Please connect the clear cover of a water bath to its pivot pins, and stop it at 90 degrees open.

Datum is the pivot axis with the cover shut. The cover's rear roof slopes at 45 degrees and has two 4.5 mm holes 78 apart, 42 forward and 35 up. Below the roof its rear wall runs from 36 forward to 33 at its foot; its flange ends 11 forward and 10 down. The pins are 5 mm, with flats 3 apart, and point outward into lugs whose inner faces are 104 apart. The flats must stand upright with the cover 65 degrees open, as it lifts out there.

For the stop, a fixed face, upright within 3 degrees, runs from 20 to 25 below the axis and lies 3.8 forward at 21 below. The cover's weight presses on it with about 5 N. Steam is present. 3,000 a year.

One bent part can reach from roof to pivot and also be the stop. I make it from 1.5 mm stainless 304 because of the steam, laser cut and folded.

An 18 mm land lies on the roof slope and takes the two screws. From there the sheet drops behind the cover and runs back 8 mm above the axis. Two ears, 26 mm wide, fold down at its sides. They measure 102 mm over their outer faces, 1 mm clear of each lug.

Each ear has a flatted hole, 5.2 across and 3.2 between flats, cut at the angle that stands the flats upright at 65 degrees. This keys both pins in line.

Behind the axis an 82 mm wide lip folds down, 20 mm back. At 90 degrees open it has swung underneath, and its edge meets the fixed face. Reliefs 1.5 mm wide part the ears from the front sheet, so that they fold cleanly.

The part in FreeCAD (millimetres):

```python
"""Hinge leaf. Down the cover's back, over the pivot, and a lip that meets the fixed face when the cover stands open.

Drawn with the cover shut. The pivot axis lies at y = 97, z = 210; y points to the rear and z up.
"""

import FreeCAD as App
import Part
from FreeCAD import Vector
from math import radians, sqrt, tan

RELIEF = 1.5
CLEAR_M4 = 4.5
DRAFT = 3
DECK_Z = 183
SEAT_W = 187
PIVOT_Y = 97
PIVOT_Z = 210
PIN_D = 5
PIN_FLATS = 3
PIN_PLAY = 0.4
LIFT_OFF = 65
RIDGE_Z = 293
RIDGE_Y = 7
LEAF_T, LEAF_W, LEAF_LAND, LEAF_Y, LEAF_RISE = 1.5, 102, 18, 63, 8
TAIL, LIP_W, EAR_L = 20, 82, 26
X, Y, Z = Vector(1, 0, 0), Vector(0, 1, 0), Vector(0, 0, 1)
PIVOT = App.Placement(Vector(0, PIVOT_Y, PIVOT_Z), App.Rotation(X, LIFT_OFF))
LEAF_Z, LIP_Z = PIVOT_Z + LEAF_RISE, PIVOT_Z - TAIL - LEAF_T
LIP_REACH = PIVOT_Y - SEAT_W / 2 + (LIP_Z - DECK_Z) * tan(radians(DRAFT))  # to the fixed face, which stops the open cover
LEAF_SCREW_X, LEAF_SCREW_Y = 39, 55
ROOF = App.Placement(Vector(0, LEAF_SCREW_Y, RIDGE_Z + RIDGE_Y - LEAF_SCREW_Y), App.Rotation(X, -45))  # the rear slope


def level(part, z):
    return [e for e in part.Edges if all(abs(v.Z - z) < 1e-4 for v in e.Vertexes)]


def along(edges, direction):
    return [e for e in edges if type(e.Curve) is Part.Line and e.Curve.Direction.cross(direction).Length < 1e-4]


def folded(points, t, width, normal=X, ratio=1):
    """A strip bent along points at an inside radius of ratio * t, with its thickness to the left of them."""
    sides = [normal.cross(b - a).normalize() for a, b in zip(points, points[1:])]
    offset = [points[0] + sides[0] * t]
    inner, outer = [], []
    for near, m, n in zip(points[1:], sides, sides[1:]):
        far = near + (m + n) * (t / (1 + m.dot(n)))
        offset.append(far)
        left = m.cross(n).dot(normal) > 0
        inner.append(far if left else near)
        outer.append(near if left else far)
    offset.append(points[-1] + sides[-1] * t)

    face = Part.Face(Part.makePolygon(points + offset[::-1] + points[:1]))
    face.translate(normal * (-width / 2))
    strip = face.extrude(normal * width)
    for corners, radius in ((inner, ratio * t), (outer, ratio * t + t)):
        edges = [e for e in strip.Edges if any(e.CenterOfMass.distanceToPoint(p) < 1e-4 for p in corners)]
        strip = strip.makeFillet(radius, edges)
    return strip


def pin_section(play):
    r, h = (PIN_D + play) / 2, (PIN_FLATS + play) / 2
    w = sqrt(r**2 - h**2)
    a, b, c, d = Vector(0, h, w), Vector(0, -h, w), Vector(0, -h, -w), Vector(0, h, -w)
    return Part.Face(Part.Wire([
        Part.Arc(a, Vector(0, 0, r), b).toShape(),
        Part.LineSegment(b, c).toShape(),
        Part.Arc(c, Vector(0, 0, -r), d).toShape(),
        Part.LineSegment(d, a).toShape(),
    ]))


t, eave, run = LEAF_T, RIDGE_Z + RIDGE_Y - LEAF_Y, LEAF_LAND / sqrt(2)
tail = PIVOT_Y + TAIL
back = folded([
    Vector(0, LEAF_Y - run, eave + run),
    Vector(0, LEAF_Y, eave),
    Vector(0, LEAF_Y, LEAF_Z),
    Vector(0, PIVOT_Y - EAR_L / 2 - RELIEF, LEAF_Z),
], t, LEAF_W)
lip = folded([
    Vector(0, PIVOT_Y - EAR_L, LEAF_Z),
    Vector(0, tail, LEAF_Z),
    Vector(0, tail, PIVOT_Z - LIP_REACH),
], t, LIP_W)
x, low = LEAF_W / 2 - t, PIVOT_Z - 1.5 * PIN_D
ears = folded([
    Vector(-x, PIVOT_Y, low),
    Vector(-x, PIVOT_Y, LEAF_Z),
    Vector(x, PIVOT_Y, LEAF_Z),
    Vector(x, PIVOT_Y, low),
], t, EAR_L, Vector(0, -1, 0))
leaf = back.multiFuse([lip, ears]).removeSplitter()

leaf = leaf.makeFillet(5, along(level(leaf, low), X))
corners = along(level(leaf, PIVOT_Z - LIP_REACH), Y) + along(leaf.Edges, ROOF.Rotation.multVec(Z))
leaf = leaf.makeFillet(1.5, corners)

for s in (-1, 1):
    hole = Part.makeCylinder(CLEAR_M4 / 2, 4 * t, Vector(s * LEAF_SCREW_X, 0, -2 * t))
    leaf = leaf.cut(hole.transformed(ROOF.toMatrix()))

section = pin_section(PIN_PLAY / 2)  # these holes set the pins' flats in line
section.translate(X * -LEAF_W)
leaf = leaf.cut(section.extrude(X * (2 * LEAF_W)).transformed(PIVOT.toMatrix()))

result = leaf
Part.show(result)
```
